This is the insulating body of a 500 V cartridge fuse link. It holds the arc and carries a metal cap on each end. Positions are from the middle of the body.

- Each cap has a 12.68 mm bore and an inside corner radius of 0.8 mm. Its floor rests on the body's end at 24.6 mm; ±0.25 mm per end is allowed.
- From about 16.9 mm, the cap's last 1 mm is rolled inward at 20° and must find a hold 0.34 mm deep.
- A contact sleeve with a 13.43 mm bore covers each cap and reaches in to 12.2 mm. It must not touch the body there.
- Inside runs a flat conductor 4.2 mm wide, up to 1.45 mm off the axis near its ends. It needs at least 1 mm of sand all round.
- Loads: arc heat, 2 MPa of gas, 250 N pulling each cap off, and an 18 MPa squeeze from the caps.
- 1,000,000 a year.

Arc heat and lasting insulation call for a ceramic, and one constant section suits extrusion. I choose steatite, 13 mm outside with an 8 mm bore, cut to 49.2 mm. The conductor's outermost corner lies 2.55 mm off the axis, which leaves 1.45 mm of sand.

Firing scatters sizes by about 1%. The length can bear that, but the cap's seat can't. So only the ends are ground: a 12.68 mm seat, a 0.6 mm chamfer to lead the cap on, and a groove down to 12 mm with 20° flanks for the rolled edge. The corners at the groove's floor have a 1 mm radius, because ceramic breaks from sharp notches.

The chamfer's inner edge still meets the cap's corner radius by about 0.025 mm and has to bed into the metal.

Behind the chamfer, the groove is the weakest section. With 6 mm outer and 4 mm inner radius, 2 MPa gives 2 x (36 + 16)/(36 − 16) = 5.2 MPa of hoop stress, low for steatite.

CAD program (CadQuery, mm):

```python
"""Tube."""

from math import radians, tan
import cadquery as cq

LENGTH = 51
CAP_D = 14.3  # outside of the contact sleeve, plated and pressed on
CAP_T = 0.4
NICKEL = 0.005
INNER_D = CAP_D - 2 * (CAP_T + 2 * NICKEL)
INNER_L = 8.2  # of the cap, to the lip, its rolled edge; the contact sleeve grips on half a diameter of length
LIP_ANGLE = 20
TUBE_D = 13
SEAT_D = INNER_D - 2 * CAP_T  # ground to +-0.01
BORE = 8
TUBE_CHAMFER = 0.6
GROOVE_D = 12
GROOVE_FLOOR = 0.6
GROOVE_R = 1
RIBBON_T = 0.1
FLOOR_AT = LENGTH / 2 - CAP_T  # the inside of the contact sleeve's end, which seats on the conductor's folded end
LAND_AT = FLOOR_AT - RIBBON_T  # the cap's outer face, on which the conductor's folded end is welded
TUBE_L = 2 * (LAND_AT - CAP_T)
GROOVE_AT = LAND_AT - INNER_L + CAP_T * tan(radians(LIP_ANGLE / 2))  # its edge toward the tube's end


def half_profile():
    """The section (r, z) of one half of the tube, with the ground outline of its end: chamfer, seat and groove; the lip lies on the groove's first flank."""
    end, slope = TUBE_L / 2, tan(radians(LIP_ANGLE))
    seat, root = SEAT_D / 2, GROOVE_D / 2
    foot = GROOVE_AT - (seat - root) / slope
    heel = foot - GROOVE_FLOOR
    points = [
        (seat - TUBE_CHAMFER, end),
        (seat, end - TUBE_CHAMFER),
        (seat, GROOVE_AT),
        (root, foot),
        (root, heel),
        (TUBE_D / 2, heel - (TUBE_D / 2 - root) / slope),
        (TUBE_D / 2, 0),
        (BORE / 2, 0),
        (BORE / 2, end),
    ]
    # the corners of the seat and of the groove's floor
    ground = cq.selectors.BoxSelector((root - 0.1, heel - 0.1, -1), (seat + 0.1, end - 0.1, 1))
    return cq.Sketch().polygon(points + points[:1]).vertices(ground).fillet(GROOVE_R).reset()


result = (
    cq.Workplane("XZ")
    .placeSketch(half_profile())
    .revolve(360, (0, 0, 0), (0, 1, 0))
    .mirror("XY", union=True)
)
```
